The boat's battery weighs 3.7 kg and must not shift when the hull hits a bank. We also want its fuse box right beside it, so that the unfused leads stay short. One part should hold both, 100 a year.

Datum: the centre of the part's underside; x aft, y to starboard, z up.
- Four floor bosses with M4 threads carry it, at x ±32 and y ±55.
- The pack is 100 by 150 by 136 (x, y, z). It stands on a 5 mm rubber mat, with a 2 mm rubber pad on its starboard side.
- A 25 mm strap goes round pack and part together and holds the pack down.
- The fuse box weighs 95 g. Its two M3 screws are one above the other at x 29.5, z 42 and 122. Its back is at y 82.5.

Design for 5 g sideways in any direction, which is 181 N from the pack. The pack is lifted straight out. The air inside the hull is damp.

A strap alone lets a heavy pack slide, so the tray stops it on all four sides. It is one laser-cut blank of 2.28 mm aluminium 5052-H32, folded up four times.

The walls are 30 mm high and leave 0.5 mm round the pack and its pad. They stop short of the corners, so each folds freely and nothing needs welding. To port, all 181 N can act at the top of a short wall, 85 mm long. The fold then sees 181 × 28 / 74 = 69 MPa, well below what the sheet can take. Starboard is the worst case, as the pack meets only its pad there, 25 mm wide, at the aft end of the wall. Spread at 45° into 53 mm of fold, the load gives 181 × 28 / 46 = 110 MPa, still below the sheet's yield of about 190.

The strap must be tight, because the pack's centre lies 45 mm above the walls. It tips most easily fore and aft, where it is only 100 mm deep. With 110 N in the strap it stays upright even if the mat takes all the push: strap and weight hold it with 110 × 100 + 36 × 50 = 12,800 N mm, against 181 × 68 = 12,300. With a slack strap it can also tip to starboard. It then leans on the top of the tongue with (181 × 45 - 36 × 75) / 100, or about 55 N, and the tongue bends for good at about 40 N.

The starboard wall continues upward as a tongue, 26 mm wide and 130 high. Two 4.2 mm holes in it take press-in standoffs for the fuse box, so no second bracket is needed.

The four floor holes are 4.8 mm, for bosses that may sit slightly off. Their screws go in before mat and pack.

The model, in build123d:

```python
"""Battery tray. A floor with four upturned fences; the starboard one goes on up as a tongue."""

from build123d import *

SHEET = 2.28
CLINCH_HOLE = {3: 4.2, 4: 5.4}
BATTERY = (100, 150, 136)
BATTERY_FENCE = 30
BATTERY_PAD = (25, 120, 2)  # between the pack and the tongue of its tray
BATTERY_SCREWS = [(x, y) for x in (-32, 32) for y in (-55, 55)]
TONGUE = (26, 130)
FUSE_BOX_Z = 82
FUSE_BOX_EARS = 80
TRAY_HOLE = 4.8


def seat(at, way=(0, 0, 1), across=(0, 1, 0)):
    """A place on a face, with z standing out of it."""
    return Location(Plane(at, x_dir=across, z_dir=way))


def outline(*points, plane=Plane.XZ):
    """A polygon on a plane; a corner with a third number is rounded to that radius."""
    with BuildSketch(plane) as sketch:
        Polygon(*(p[:2] for p in points), align=None)
        for p in points:
            if len(p) > 2:
                fillet(sketch.vertices().sort_by_distance((p[0], p[1], 0))[0], p[2])
    return sketch.sketch


def folded(*points, plane):
    """The section of bent sheet, from the corners of its outer face and then those of its inner face."""
    half = len(points) // 2
    return outline(*((*p, SHEET * (2 if k < half else 1)) if 0 < k % half < half - 1 else p for k, p in enumerate(points)), plane=plane)


SIDES = (-1, 1)
FENCE_INSIDE = (BATTERY[0] / 2 + 0.5, (BATTERY[1] + BATTERY_PAD[2]) / 2 + 0.5)
FENCE_W = (BATTERY[0] - 15, BATTERY[1] - 15)
TONGUE_X = (FENCE_W[0] - TONGUE[0]) / 2
TONGUE_SEAT = seat((TONGUE_X, FENCE_INSIDE[1], FUSE_BOX_Z), (0, 1, 0), (1, 0, 0))  # on the battery's side; y points down
TONGUE_HOLES = [TONGUE_SEAT * Pos(0, s * FUSE_BOX_EARS / 2) for s in SIDES]

with BuildPart() as tray:
    for plane, inner, width in ((Plane.XZ, FENCE_INSIDE[0], FENCE_W[1]), (Plane.YZ, FENCE_INSIDE[1], FENCE_W[0])):
        outer = inner + SHEET
        extrude(folded((-outer, BATTERY_FENCE), (-outer, 0), (outer, 0), (outer, BATTERY_FENCE),
                       (inner, BATTERY_FENCE), (inner, SHEET), (-inner, SHEET), (-inner, BATTERY_FENCE), plane=plane), width / 2, both=True)
    with Locations((TONGUE_X, FENCE_INSIDE[1], BATTERY_FENCE)):
        Box(TONGUE[0], SHEET, TONGUE[1] - BATTERY_FENCE, align=(Align.CENTER, Align.MIN, Align.MIN))
    with Locations(*BATTERY_SCREWS):
        Hole(TRAY_HOLE / 2)
    with Locations(*TONGUE_HOLES):
        Hole(CLINCH_HOLE[3] / 2, 2 * SHEET)

result = tray.part
```
